For the door of a gas cabinet: the grip that the operator turns by 90° to free the latch.

- Datum: the front of the fixed handle plate, on the turning axis. The grip's back must stay 0.2 mm clear of it.
- The spindle ends in a round stub, 9.97 mm in diameter and 11 long, starting at that 0.2. A 3 mm hole crosses the stub 5.5 from its start, level while the door is latched, for a grooved pin 3 x 16.
- Turning takes 2.4 N m. A full twist against a jammed latch is 8 N m.
- Used with gloves, several times a week, indoors.
- Free space: a circle of 100 mm, 30 mm forward.
- 200 needed a year.

At 200 a year a casting die would not pay, so the grip is milled from 6061-T6 plate, tumbled and anodised.

It is a curved wing about 74 mm long and 16 thick. Held at both ends, a full 8 N m twist takes roughly 8/0.074 = 108 N on each, about what a hand can give. One end is 19 wide and the other narrows to 8. Corners are rounded to 3 and the front edge is chamfered by 1 for the glove.

The middle swells to an 18 mm hub, which leaves 4 mm round the 10 mm bore. The bore is blind, 12 deep, so the front stays closed. A 3 mm pin crosses hub and stub. At 8 N m it shears with 800 N on each side, 113 MPa, and bears on 3 mm of aluminium with about 89 MPa.

The model, in CadQuery:

```python
"""Handle, as it stands when latched: y up, z toward the operator. z = 0 is its back, 0.2 in front of the handle plate."""

import cadquery as cq

WING_H, WING_HUB, WING_BEVEL = 16, 18, 1
CROSS_PIN = 3
WING_RIGHT, WING_LEFT = ((8, 37), (0, -8), (-21, -37)), ((-28, -33), (-11, -4), (-11, 37))  # three points on each flank
HANDLE_BORE = 10
SPINDLE_GRIP = 11

hub = cq.Workplane("XY").circle(WING_HUB / 2).extrude(WING_H)
bore = cq.Workplane("XY").circle(HANDLE_BORE / 2).extrude(SPINDLE_GRIP + 1)
cross_hole = (
    cq.Workplane("YZ")
    .center(0, SPINDLE_GRIP / 2)
    .circle(CROSS_PIN / 2)
    .extrude(WING_HUB, both=True)
)

handle = (
    cq.Workplane("XY")
    .moveTo(*WING_RIGHT[0])
    .threePointArc(*WING_RIGHT[1:])
    .lineTo(*WING_LEFT[0])
    .threePointArc(*WING_LEFT[1:])
    .close()
    .extrude(WING_H)
    .union(hub)
    .edges("|Z")
    .fillet(3)
    .faces(">Z")
    .edges()
    .chamfer(WING_BEVEL)
    .cut(bore)
    .cut(cross_hole)
)

result = handle
```
